- Live conductor through a metering current transformer, 600 A to 5 A, in a 12 kV circuit.
- Datum: the centre of the transformer's ring core, with x along the conductor.
- The ring's winding leaves a 52 mm opening. Cast resin fills it and encloses the conductor from x = -85 to 85 mm.
- At each end a copper link, 30 × 8 mm, is bolted flat against the conductor with an M10 bolt at x = ±120 mm. The links end at x = ±106 mm.
- Current: 630 A continuous, 20 kA for 4 s.
- Peak fault current of 50 kA pushes sideways with 3.3 kN per metre.
- The ends stand in damp air, and their joints are not serviced.
- 600 are needed a year.

The fault current sets the section. A 30 × 8 mm bar with 2 mm edge radii has 237 mm². It carries 630 A at 2.7 A/mm² and 20 kA at 85 A/mm², which heats copper by about 190 K in 4 s from 20 °C, as its resistance rises on the way, and by more if the bar is already warm. The bar also matches the links, so each lap is as wide as both.

Copper ETP comes as bar of this section, so the part is only sawn, drilled and rounded at its corners.

The rounded edges matter in the resin, where a sharp edge concentrates the field. Corner to corner the bar measures 30.3 mm, which leaves (52 - 30.3) / 2 = 10.8 mm of resin to the winding.

At 268 mm long, each end reaches 49 mm out of the resin. That gives the link a lap of 28 mm and keeps it 21 mm clear of the casting. The 11 mm holes leave 1 mm of play for M10. Silver plating keeps the contact faces conducting in damp air.

The part in FreeCAD (millimetres):

```python
"""CT primary. One flat lies on z = 0, so the ring core's centre is at (0, 0, 4)."""

import FreeCAD as App
import Part
from FreeCAD import Vector

BAR_W = 30
BAR_T = 8
BAR_EDGE = 2
BAR_CORNER = 6
CT_BOLT = 120


def bar(holes):
    """A flat bar along x with rounded corners; holes are (x, diameter)."""
    start, end = min(holes)[0] - 14, max(holes)[0] + 14
    length = end - start
    box = Part.makeBox(length, BAR_W, BAR_T, Vector(start, -BAR_W / 2, 0))

    long_edges = [e for e in box.Edges if abs(e.Length - length) < 1e-6]
    upright_edges = [e for e in box.Edges if abs(e.Length - BAR_T) < 1e-6]
    piece = box.makeFillet(BAR_EDGE, long_edges)
    piece = piece.common(box.makeFillet(BAR_CORNER, upright_edges))

    for x, d in holes:
        piece = piece.cut(Part.makeCylinder(d / 2, BAR_T + 2, Vector(x, 0, -1)))
    return piece.removeSplitter()


result = bar([(-CT_BOLT, 11), (CT_BOLT, 11)])
Part.show(result)
```
